- The part joins both front castors and both drive-wheel suspensions to the frame of a delivery robot.
- Datum: floor midway between the drive wheels; x right, y rearward, z up. All positions are mirrored to the left.
- Castors: axes at (±136, −174), top plates at z 85, M6 bolts on a 45 mm square, up to 400 N upward each. The wheel touches the floor 20 mm off the axis.
- Frame posts, M6, 13 mm across flats, above and below: (±190, −120) and (±60, −205).
- Suspension forks bear from below at z 85, centred on (±50, −125): M6 threads on a 32 x 22 mm pattern and two 5 mm dowels at y −136 and −114. Each passes on up to 145 N fore and aft, 32 mm below the part. Each also tilts, outer side up, by up to 254 x 68 = 17,300 N mm: its spring presses with 254 N when the wheel is fully raised, 68 mm inboard of the tyre.
- The arms sweep through this level behind y −94.
- Volume: 2,000 a year, without press dies.

Each castor stands about 16 mm outside the line between its two posts, so a separate plate would pull at those posts as it tried to tip. One beam across the robot lets the posts of the far side hold it. It also sets both suspension pivots on one flat face.

The beam is 6 mm mild steel, laser-cut and powder-coated. Between two posts 155 mm apart a castor bends it by 400 x 155 / 4 = 15,500 N mm, and its wheel's 20 mm offset adds up to 400 x 20 / 2 = 4,000 N mm. Over a net width of about 113 mm that is 29 N/mm².

The rear edge is straight at y −103, 9 mm clear of the rising arms. The middle of the front is left open back to y −156, which leaves a neck 53 mm deep between the halves. This neck is the most heavily loaded section. In reverse the castor wheels stand at y −194, where the outer post takes 52 N of each 400 N and the inner one 348 N. If the posts themselves resist no tilting, the neck carries 400 x 136 − 52 x 190 − 348 x 60 = 23,600 N mm from the castors and up to 17,300 N mm from the tilting of the forks. Braking in reverse adds to this: each fork's 145 N, 32 mm below the beam, shifts 145 x 32 / 85 = 55 N from the outer post to the inner one, 130 mm nearer the middle, which is another 7,100 N mm. Across two fork screw holes 40 mm of its width is left, so the stress is at most 48,000 x 6 / (40 x 6²) = 200 N/mm². Mild steel yields at about 235 N/mm², so it holds.

Screw holes are 6.6 mm and locate nothing. The forks are placed by their dowels, in 5.1 mm holes that are drilled in a jig, because the laser's holes are not accurate enough for them. They are drilled after coating, as powder on their walls would close them to under 5 mm.

CAD program (build123d, mm):

```python
"""Caster beam. Carries both front casters and the forks of both arms."""

from build123d import *

PIVOT_Y = -125
PIVOT_Z = 53
BRIDGE_T = 6
PIVOT_X = 50
FORK_HOLES = (32, 22)
FORK_DOWELS = 22
DOWEL_HOLE = 5.1
CASTER_X = 136
CASTER_YS = (-174, 162)
CASTER_H = 85
CASTER_BOLTS = 45
BRIDGE_TOP = CASTER_H + BRIDGE_T
FRONT_SPACERS, REAR_SPACERS = [(190, -120), (60, -205)], [(190, 104), (84, 210), (90, 100)]
UP = (0, 0, 1)
SIDES = (1, -1)
HANGING = (Align.CENTER, Align.CENTER, Align.MAX)
CLEAR = {3: 3.4, 4: 4.5, 5: 5.5, 6: 6.6, 2.9: 3.4, 4.2: 4.5, 4.8: 5.5}  # clearance holes


def level(z):
    return Plane.XY.offset(z)


def facing(way, points):
    return [Plane(origin=p, z_dir=way).location for p in points]


def paired(points):
    """Each point and its mirror image on the left side."""
    return [(s * p[0], *p[1:]) for s in SIDES for p in points]


def grid(a, b):
    return [(u * a / 2, v * b / 2) for u in SIDES for v in SIDES]


def each(places, inner):
    return [place * at for place in places for at in inner]


def holes(places, d, depth, start=0):
    """Holes that begin start under each place and run depth further against its z."""
    with Locations(*[at * Pos(0, 0, -start) for at in places]):
        Cylinder(d / 2, depth, align=HANGING, mode=Mode.SUBTRACT)


def profile(plane, points, radius=0, corners=None):
    """A polygon; radius rounds the corners listed, or all."""
    area = sum(a[0] * b[1] - a[1] * b[0] for a, b in zip(points, points[1:] + points[:1]))
    with BuildSketch(plane) as shape:
        Polygon(*(points if area > 0 else points[::-1]), align=None)
        if radius:
            fillet([shape.vertices().sort_by_distance((*points[k], 0))[0] for k in corners or range(len(points))], radius)
    return shape.sketch


def symmetric(half):
    return half + [(-x, y) for x, y in reversed(half)]


PIVOTS = [Pos(s * PIVOT_X, PIVOT_Y, PIVOT_Z) for s in SIDES]
FORK_SCREWS = facing(UP, [(*p, BRIDGE_TOP - PIVOT_Z) for p in grid(*FORK_HOLES)])
FORK_PINS = facing(UP, [(0, s * FORK_DOWELS / 2, CASTER_H - PIVOT_Z) for s in SIDES])
CASTERS = [Pos(s * CASTER_X, y) for y in CASTER_YS for s in SIDES]
CASTER_SCREWS = each(CASTERS, facing(UP, [(*p, BRIDGE_TOP) for p in grid(CASTER_BOLTS, CASTER_BOLTS)]))
STACKS = paired(REAR_SPACERS + FRONT_SPACERS)
BEAM_OUTLINE = [(46, -156), (46, -217), (172, -208), (202, -135), (202, -103)]  # the right half


def caster_plate(points):
    with BuildPart() as plate:
        extrude(profile(level(CASTER_H), points, 8), amount=BRIDGE_T)
        holes(CASTER_SCREWS + [Pos(*p, BRIDGE_TOP) for p in STACKS], CLEAR[6], BRIDGE_T)
    return plate.part


with BuildPart() as beam:
    add(caster_plate(symmetric(BEAM_OUTLINE)))
    holes(each(PIVOTS, FORK_SCREWS), CLEAR[6], BRIDGE_T)
    holes(each(PIVOTS, FORK_PINS), DOWEL_HOLE, BRIDGE_T, -BRIDGE_T)

result = beam.part
```
